- Holds one charging contact of a robotic mower behind the opening in its nose. One holder for each pole, 40,000 a year.
- Datum: the flat bracket below; x forward.
- Bracket: bosses for 3.5 mm screws at x -16, y ±9.
- Contact: sprung bronze, 26 mm wide. Its flat tab lies at z 52 and takes a 2.9 mm screw at x -2. Three fingers hang down in front, bow out to x 7.7 at z 24, and press their tips back at x 4, z 3.6. The tips slide down about 1 mm when the contact is pushed in.
- Load: the dock pushes with up to 25 N rearward at z 24.
- 29.4 V, 2 A; it must insulate, also when wet.
- Room: x -24 to 13, y ±19.

It must insulate and stay stiff under the dock's push, which points to a moulding in glass-filled nylon.

A post, 12 x 32 mm at its foot and hollow from below with 2 mm walls, lifts the contact's tab to 52 mm. The tab's screw goes into a boss inside the post.

The finger tips need a face to press on and shelter from grass and from anything that could hook them. A trough in the 7 mm thick front of the foot gives both. It is 29 mm wide for the 26 mm contact, and its floor at 2 mm leaves the tips room to slide. Closed all round, it would hold water that comes in by the opening up to 5 mm deep, and the tips reach 3.4 mm below its brim. So a slot 4 mm wide, open at the top, drains it through the middle of its front wall. The slot goes down to 1.5 mm, just under the floor, so that no sill is left. The middle finger stands behind it and is wider than the slot, which keeps the fingers' side edges sheltered.

The push tips the holder about the foot's rear edge, 5 mm behind the screws: 25 x 24 / 5 = 120 N, or 60 N a screw. The 3 mm foot is weakest across its two screw holes and sees about 600 / 39 = 15 N/mm² there, which this nylon carries easily.

The model, in CadQuery:

```python
"""Contact holder. A hollow post on a foot, with a trough in front that takes the tips of the contact's fingers."""

import math
import cadquery as cq

WALL = 3                            # thickness of the foot
SIDES = (-1, 1)                     # right, left
PILOT = {2.9: 2.3, 3.5: 2.8, 4.2: 3.4}   # cored holes for the thread-forming screws
COVE, RIB_COVE = 1.5, 0.8           # radii of the mouldings' inside corners: between walls, and at the roots of ribs and bosses


def slope(degrees):
    return math.tan(math.radians(degrees))


def both(points):
    """The points of the left side, each with its twin on the right."""
    return [(x, s * y) for x, y in points for s in SIDES]


def peg(x, d, root, tip, draft=0.6):
    """A boss or a cored hole at x: d across at the height root, narrowing down to the height tip."""
    height = root - tip
    return cq.Solid.makeCone(
        d / 2, d / 2 - height * slope(draft), height, cq.Vector(x, 0, root), cq.Vector(0, 0, -1)
    )


def plan(x0, x1, half, radius, grow=0.0):
    """A rounded oblong that is symmetric about the x axis."""
    ring = [(x0, -half), (x1, -half), (x1, half), (x0, half)]
    outline = cq.Wire.makePolygon([cq.Vector(x, y, 0) for x, y in ring], close=True)
    outline = outline.fillet2D(radius, outline.Vertices())
    return outline.offset2D(grow)[0] if grow else outline


def drafted(corners, root, tip, grow=0.0, draft=1.0):
    """A prism on that outline at the height root, narrowing toward the height tip."""
    ends = ((root, grow), (tip, grow - abs(tip - root) * slope(draft)))
    return cq.Solid.makeLoft(
        [plan(*corners, g).moved(cq.Location(cq.Vector(0, 0, z))) for z, g in ends], True
    )


def level(z):
    """Selects the edges that lie at the height z."""
    return cq.selectors.BoxSelector((-50, -50, z - 0.05), (50, 50, z + 0.05), boundingbox=True)


HOLDER_W = 34
HOLDER_TOP = 52
HOLDER_SCREWS = both([(-16, 9)])
HOLDER_FOOT = (-21, 11)
CONTACT_W = 26

post = (-8, 4, HOLDER_W / 2 - 1, 3)
trough = (post[1] - 6 * slope(1), 9, CONTACT_W / 2 + 1.5, COVE)

part = (
    cq.Workplane(obj=drafted((*HOLDER_FOOT, HOLDER_W / 2, 2), 0, WALL))
    .union(drafted((-9, HOLDER_FOOT[1], HOLDER_W / 2, 2), 0, 7))
    .union(drafted(post, 1, HOLDER_TOP))
    .cut(drafted(trough, 7, 2))
)
part = part.edges(level(2)).fillet(RIB_COVE)

# drains the trough to the front, from just under its floor
part = part.cut(drafted((7, HOLDER_FOOT[1] + 2, 2, 0.5), 8, 1.5))

part = part.cut(drafted(post, 0, HOLDER_TOP - 2.5, -2))
part = part.edges(level(HOLDER_TOP - 2.5)).fillet(RIB_COVE)

part = part.union(peg(-2, 7.2, HOLDER_TOP - 1, HOLDER_TOP - 11))
part = part.cut(peg(-2, PILOT[2.9] + 0.1, HOLDER_TOP, HOLDER_TOP - 11))

screws = cq.Workplane("XY").pushPoints(HOLDER_SCREWS).circle(3.9 / 2).extrude(WALL)
result = part.cut(screws)
```
